The outer half of an oil-filled gear case at a robot's shoulder. It supports two shafts and carries the motor.

Origin: the large wheel's axis on the joint face; x runs toward the motor, z outward.
- Case rim: a belt round circles of radius 165 mm at x = 0, 126 at 140 and 76 at 238.75. Its inside radii are 136, 98 and 42.
- Large wheel's shaft: taper bearing, 100 mm cup, z = 38 to 58. Gear load about 7 kN at peak. The shaft ends at z = 58.
- Countershaft at x = 140: bearing in a 56 mm ring, z = 32 to 47.25, about 8 kN at peak. The ring is bored 0.15 mm off centre and is turned to set the gear play, so its seat is centred at y = 0.15. The shaft carries a wheel 184 mm across at z = 4 to 22.
- Motor at x = 238.75: face at z = 48, 95 mm pilot, four M8 on a 115 mm circle, 9 kg. It must slide ±0.25 mm to set the gear play.
- Coolant mist outside.
- 3,000 a year.

Two bearings and a motor must keep their centres under 7 to 8 kN, so the cover is a stiff shell of cast iron. It is sand cast dome up over a core, then machined from the joint side and the motor side.

The dome rises 83 mm from the joint. It carries the large bearing in an inner boss with at least 11 mm of iron round the cup. It closes over the shaft's end, so no seal is needed there.

Both bearing seats open toward the joint and are bored from that side, square to the face. A flat pad, milled at z = 48, takes the motor. Its pilot hole is 95.5 mm, which gives the ±0.25 mm of slide, and a recess in the pad holds an O-ring against the motor's flange.

Twelve M10 screws follow the rim, on spot faces 25 mm above the joint. Eleven of these are 18 mm wide, which clears the 16 mm heads and leaves 3.9 mm of iron between spot face and oil at the two screws at x = 121. Spot faces of 23 mm would leave only 1.4 mm there, and a sand core can stray that far. Two reamed 8 mm holes place the cover.

The model, in build123d:

```python
"""Case cover. z counts from the robot's middle plane, so the joint face, the brief's z = 0, lies at z = 180 here."""

from collections import namedtuple
from math import acos, atan2, cos, degrees, dist, radians, sin, tan
from build123d import *

Teeth = namedtuple("Teeth", "module count shift start end")
Ring = namedtuple("Ring", "bore outside width cup", defaults=[0])  # cup: the width of a taper bearing's outer ring
Cut = namedtuple("Cut", "kind way level spots d depth above cored frame", defaults=[0, 0, 0, 0, Location()])


def polar(radius, angle, centre=(0, 0)):
    return centre[0] + radius * cos(radians(angle)), centre[1] + radius * sin(radians(angle))


def bolt_circle(diameter, count, first=0, centre=(0, 0)):
    return [polar(diameter / 2, first + 360 * k / count, centre) for k in range(count)]


def paired(*spots):
    """Spots or circles, with their mirror images across the first coordinate's axis."""
    return [*spots, *[(a, -b, *rest) for a, b, *rest in spots if abs(b) > 1e-6]]


def grown(circles, by):
    return [(a, b, r + by) for a, b, r in circles]


def oblong(a0, a1, b0, b1, corner):
    return [(a, b, corner) for a in (a0 + corner, a1 - corner) for b in (b0 + corner, b1 - corner)]


def centres(one, other):
    return one.module * (one.count + other.count) / 2


STOCK, DRAFT, LEAD_IN = 3, 2, 0.5
N7 = 0.02
MINIATURE = 0.008  # on the shaft and off the seat of a bearing under 20 across
ECCENTRIC, MOTOR_SLIDE = 0.15, 0.25  # each way
PITCH = {3: 0.5, 4: 0.7, 5: 0.8, 6: 1, 8: 1.25, 10: 1.5, 12: 1.75, 14: 1.5}
TAP_DRILL = {3: 2.5, 4: 3.3, 5: 4.2, 6: 5, 8: 6.8, 10: 8.5, 12: 10.2, 14: 12.5}
CLEAR = {3: 3.4, 4: 4.5, 5: 5.5, 6: 6.6, 8: 9, 10: 11, 12: 13.5}
DRILL_POINT, JIG_POINT, TAP_RUNOUT = 140, 118, 2  # degrees; pitches of drilled hole under a thread
BEARINGS = {
    "32928": Ring(140, 190, 32, 25), "32924": Ring(120, 165, 29, 23), "32918": Ring(90, 125, 23, 18),
    "32916": Ring(80, 110, 20, 16), "32914": Ring(70, 100, 20, 16), "22205": Ring(25, 52, 18),
    "30204": Ring(20, 47, 15.25, 12), "BS2 2205": Ring(25, 52, 23), "61828": Ring(140, 175, 18),
    "61808": Ring(40, 52, 7), "61906": Ring(30, 47, 9), "6201": Ring(12, 32, 10),
    "6002": Ring(15, 32, 9), "6001": Ring(12, 28, 8), "698": Ring(8, 19, 6), "HK1412": Ring(14, 20, 12),
}
TAPER_20, CUP_20 = BEARINGS["30204"][2:]
CORD_GAP = 1.15
OUTPUT_TEETH, ARM_PINION_TEETH = Teeth(2.5, 101, -0.4, 140, 182), Teeth(2.5, 11, 0.4, 135, 184)  # they mesh at centres 140 apart
COUNTER_TEETH, MAIN_PINION_TEETH = Teeth(1.25, 146, -0.4, 184, 202), Teeth(1.25, 12, 0.4, -46, -25)
LAST_STAGE, FIRST_STAGE = centres(OUTPUT_TEETH, ARM_PINION_TEETH), centres(COUNTER_TEETH, MAIN_PINION_TEETH)
CASE_FACE = 180
MOTOR_FACE = 228
OUTER_SEAT = 218
COUNTER_SEAT = 212
RING_SEAT = 56
Motor = namedtuple("Motor", "square flange length pilot circle screw shaft nose rated peak cap", defaults=[0])
TURN_MOTOR = Motor(100, 12, 135, 95, 115, 8, 24, 25, 6.25, 15, 20)  # IEC flange FF115; torques in N m
ARM_MOTOR = TURN_MOTOR._replace(length=175, rated=8.75, peak=22)
PILOT_LONG = 4
COUNTER_AT, MOTOR_AT = (LAST_STAGE, 0), (LAST_STAGE + FIRST_STAGE, 0)  # along and across the line through the three axes
CASE = [(0, 0, 165), (*COUNTER_AT, 126), (*MOTOR_AT, 76)]
CASE_ROOM = [(0, 0, 136), (*COUNTER_AT, 98), (*MOTOR_AT, 42)]
COVER_SCREWS = paired(*[polar(149, 180 - 34 * k) for k in range(4)], (121, 119), (210, 86), (299, 0))
COVER_DOWELS = paired((168, 106))
COVER_SCREW_SEAT, COVER_CEILING, COVER_CROWN = 205, 208, 263
COVER_BOSSES = paired((-25, 107, 11))


def motor_seat(motor, way, level, at, wall, thread):
    """The pilot has room to slide toward its wheel; the O-ring seals on the flange's face."""
    floor = PILOT_LONG + 0.5
    return [Cut("bore", way, level, [at], motor.pilot + 4, CORD_GAP), Cut("bore", way, level - CORD_GAP, [at], motor.pilot + 2 * MOTOR_SLIDE, floor - CORD_GAP),
            Cut("bore", way, level - floor, [at], motor.shaft + 8, wall - PILOT_LONG),
            Cut("tap", way, level, bolt_circle(motor.circle, 4, 45, at), motor.screw, thread)]


def blind_seat(size, way, level, at, depth, cored=0, d=None):
    """A bearing's seat, and under it a relief that frees the inner ring. d: of a ring round the bearing."""
    ring, floor = BEARINGS[size], level - depth * int(way[0] + "1")
    relief = round(ring.outside - (ring.outside - ring.bore) / 4)
    fit = N7 if ring.outside > 20 else MINIATURE
    return [Cut("seat", way, level, [at], d or ring.outside - fit, depth, 0, cored), Cut("bore", way, floor, [at], relief, 1, 0, cored)]


CASE_COVER_CUTS = [
    Cut("face", "-Z", CASE_FACE, grown(CASE, 2), above=STOCK),
    *blind_seat("32914", "-Z", OUTER_SEAT - 2, (0, 0), 22, cored=86),
    *blind_seat("30204", "-Z", COVER_CEILING, (LAST_STAGE, ECCENTRIC), COUNTER_SEAT + TAPER_20 - COVER_CEILING, d=RING_SEAT),
    Cut("drill", "-Z", CASE_FACE, COVER_SCREWS, CLEAR[10], 26),
    Cut("ream", "-Z", CASE_FACE, COVER_DOWELS, 8, 11),
    Cut("face", "+Z", MOTOR_FACE, paired((209, 30, 27), (269, 30, 27)), above=STOCK),
    *motor_seat(ARM_MOTOR, "+Z", MOTOR_FACE, MOTOR_AT, 21, 15),
    Cut("spot", "+Z", COVER_SCREW_SEAT, COVER_SCREWS[:6] + COVER_SCREWS[7:], 18, above=36),  # no wider: they reach below the oil room's ceiling
    Cut("spot", "+Z", COVER_SCREW_SEAT, COVER_SCREWS[6:7], 17, above=26),
]
PLANES = {"X": Plane.YZ, "Y": Plane.XZ, "Z": Plane.XY}
WAYS = {sign + name: Vector(*way) * int(sign + "1") for name, way in zip("XYZ", ((1, 0, 0), (0, 1, 0), (0, 0, 1))) for sign in "+-"}


def level_plane(axis, level):
    return Plane(WAYS["+" + axis] * level, PLANES[axis].x_dir, PLANES[axis].z_dir)


def face_place(way, level, spot=(0, 0)):
    """A place at a spot of a face, with z pointing out of it."""
    plane = level_plane(way[1], level)
    return Plane(plane.from_local_coords(tuple(spot[:2])), plane.x_dir, WAYS[way]).location


def belt(circles):
    """The arcs on which a belt lies round the circles: centre, radius, start angle, sweep."""
    middle = [sum(circle[k] for circle in circles) / len(circles) for k in (0, 1)]
    outmost = [max(circles, key=lambda c: c[2] + (c[0] - middle[0]) * cos(radians(a + 0.5)) + (c[1] - middle[1]) * sin(radians(a + 0.5))) for a in range(360)]
    touched = [circle for k, circle in enumerate(outmost) if circle != outmost[k - 1]]
    leaves = [degrees(atan2(b[1] - a[1], b[0] - a[0]) - acos((a[2] - b[2]) / dist(a[:2], b[:2]))) for a, b in zip(touched, touched[1:] + touched[:1])]
    return [(c[:2], c[2], leaves[k - 1], (leaves[k] - leaves[k - 1]) % 360) for k, c in enumerate(touched)]


def outline(circles, axis="Z", level=0):
    """A sketch of the belt round the circles."""
    with BuildSketch(level_plane(axis, level)) as sketch:
        if len(circles) == 1:
            with Locations(circles[0][:2]):
                Circle(circles[0][2])
        else:
            with BuildLine():
                arcs = [CenterArc(*arc) for arc in belt(circles)]
                for arc, following in zip(arcs, arcs[1:] + arcs[:1]):
                    Line(arc @ 1, following @ 0)
            make_face()
    return sketch.sketch


def figure(points, plane, corner=0):
    with BuildSketch(plane) as sketch:
        with BuildLine():
            Polyline(*points, close=True)
        make_face()
        if corner:
            fillet(sketch.vertices(), corner)
    return sketch.sketch


def slab(circles, axis, start, end, draft=DRAFT, edge=0):
    """The outline drawn out from start to end, narrowing by the draft, with its far edge rounded."""
    way = WAYS[("+" if end > start else "-") + axis]
    with BuildPart() as block:
        face = outline(circles, axis, start).face()
        extrude(face if face.normal_at().dot(way) > 0 else -face, abs(end - start), taper=draft)
        if edge:
            fillet(block.faces().sort_by(Axis((0, 0, 0), way))[-1].edges(), edge)
    return block.part


def pad(*sizes, **more):
    add(slab(*sizes, **more))


def pocket(*sizes, **more):
    add(slab(*sizes, **more), mode=Mode.SUBTRACT)


def band(circles, width, start, end):
    """A flat ring that follows the outline, between two heights."""
    with BuildPart() as ring:
        pad(grown(circles, width / 2), "Z", start, end, 0)
        pocket(grown(circles, -width / 2), "Z", start, end, 0)
    return ring.part


def spun(points, axis="Z", corner=0):
    """A solid of revolution through (radius, along the axis), with the corners off the axis rounded."""
    plane, about = {"Z": (Plane.XZ, Axis.Z), "X": (Plane.ZX, Axis.X)}[axis]
    with BuildPart() as solid:
        with BuildSketch(plane) as half:
            add(figure(points, Plane.XY))
            if corner:
                fillet([v for v in half.vertices() if v.X > 0.01], corner)
        revolve(axis=about)
    return solid.part


def drilled(cut):
    """Diameter and full depth of the drill that makes or starts a hole."""
    if cut.kind == "tap":
        return TAP_DRILL[cut.d], cut.depth + TAP_RUNOUT * PITCH[cut.d]
    return (cut.d - 0.2, cut.depth + 1) if cut.kind == "ream" else (cut.d, cut.depth)


def point_length(d, kind="drill"):
    return d / 2 / tan(radians((JIG_POINT if kind == "jig" else DRILL_POINT) / 2))


def machine(cuts):
    """Takes the faces, seats and holes of a list off the part that is being built."""
    for cut in cuts:
        if cut.kind == "face":
            top = cut.level + int(cut.way[0] + "1") * (cut.above + 0.5)
            add(cut.frame * slab(cut.spots, cut.way[1], cut.level, top, 0), mode=Mode.SUBTRACT)
            continue
        r = cut.d / 2
        if cut.kind == "lap":
            add(band(cut.spots, cut.d, cut.level, cut.level - int(cut.way[0] + "1") * cut.depth), mode=Mode.SUBTRACT)
            continue
        mouth = [(r + LEAD_IN, 0), (r, -LEAD_IN)] if cut.kind in ("seat", "ground") else [(r, cut.above)]
        floor = [(r, -cut.depth), (0, -cut.depth)]
        if cut.kind in ("drill", "jig", "ream", "tap"):
            d, depth = drilled(cut)
            floor = [*dict.fromkeys([floor[0], (d / 2, -cut.depth), (d / 2, -depth)]), (0, -depth - point_length(d, cut.kind))]
        hole = spun([(0, mouth[0][1]), *mouth, *floor])
        add([cut.frame * face_place(cut.way, cut.level, spot) * hole for spot in cut.spots], mode=Mode.SUBTRACT)


def dome(rim, middle, crown):
    """A flat-topped dome through three (radius, z)."""
    with BuildPart() as solid:
        with BuildSketch(Plane.XZ):
            with BuildLine():
                ThreePointArc(rim, middle, crown)
                Polyline(crown, (0, crown[1]), (0, rim[1]), rim)
            make_face()
        revolve(axis=Axis.Z)
    return solid.part


def case_cover_room():
    with BuildPart() as room:
        pad(CASE_ROOM, "Z", CASE_FACE - STOCK, COVER_CEILING, 3, edge=4)
        add(dome((130, COVER_CEILING - 2), (116, 232), (84, 248)))
        pocket([(0, 0, 63)], "Z", 253, OUTER_SEAT - 2, 3)
        pocket([(*COUNTER_AT, 40)], "Z", 248, COVER_CEILING, 3)
        pad([(0, 0, 46)], "Z", COVER_CEILING, 246, 3)
    return room.part


def case_cover_skin():
    with BuildPart() as skin:
        pad(CASE, "Z", CASE_FACE - STOCK, 219, 3, edge=20)
        add(dome((162, 194), (140, 234), (96, COVER_CROWN - 5)))
        pad([(0, 0, 93)], "Z", COVER_CROWN - 6, COVER_CROWN, 10, edge=2)
        for boss in COVER_BOSSES:
            pad([boss], "Z", 244, COVER_CROWN - 2, 5, edge=4)
        pad([(*COUNTER_AT, 42), (90, 0, 60)], "Z", 213, 237, 20, edge=8)
        pad(oblong(186, 292, -53, 53, 14), "Z", 198, MOTOR_FACE + STOCK)
    return skin.part


def case_cover_casting():
    with BuildPart() as casting:
        add(case_cover_skin())
        add(case_cover_room(), mode=Mode.SUBTRACT)
    return casting.part


with BuildPart() as cover:
    add(case_cover_casting())
    machine(CASE_COVER_CUTS)

result = cover.part
```
